- Stops a grab's hinge pin from turning in its shell, so that all movement happens in the greased bushes.
- Datum: the pin's axis. The pin's end carries a 12 mm thick flag that lies on the shell's hinge plate. It is round, 46 mm in radius, with a tab 44 mm wide that reaches 69 mm; the tab's corners have 6 mm radii.
- In line with the tab, a 90 mm tube stands out of the same plate, its near side 91 mm from the axis. The plate is 85 mm wide there.
- Friction can twist the pin with 3.7 kNm, either way.
- The pin must come out endways for repair.
- Mud and knocks; 300 a year.

A fork round the tab blocks rotation both ways and leaves the pin free to slide out. It starts at 49 mm, 3 mm clear of the flag's round part, and ends at 81 mm, so 10 mm is left for welds before the tube.

The slot is 44.6 mm wide, 0.3 mm of play per side, and 1 mm deeper than the tab. A tighter slot would jam on mud or paint. The fork is tacked on with the flag in place, which settles its angle without a jig.

3.7 kNm at about 56 mm is 66 kN. The tab's straight flank bears over 14 mm, and the fork is as thick as the flag: 66,000 / (14 x 12) = 393 MPa. That is a little above the yield of S355, so the flanks may dent at worst. The legs are 12 mm wide and welded down along their outsides, so they hardly bend. The shape is flat, so a laser cuts it complete.

The part in build123d (millimetres):

```python
"""Keeper."""

from build123d import *

FLAG_T = 12
FLAG_TAB = 69
FLAG_W = 44
KEEPER_FROM, KEEPER_TO, KEEPER_LEG, KEEPER_PLAY = 49, 81, 12, 0.3  # tacked on round a flag

half = FLAG_W / 2 + KEEPER_PLAY
with BuildPart() as keeper:
    with BuildSketch() as flat:
        with Locations((KEEPER_FROM, 0)):
            Rectangle(KEEPER_TO - KEEPER_FROM, 2 * (half + KEEPER_LEG), align=(Align.MIN, Align.CENTER))
            fillet(flat.vertices(), KEEPER_LEG / 3)
            Rectangle(FLAG_TAB + 1 - KEEPER_FROM, 2 * half, align=(Align.MIN, Align.CENTER), mode=Mode.SUBTRACT)
    extrude(amount=FLAG_T)

result = keeper.part
```
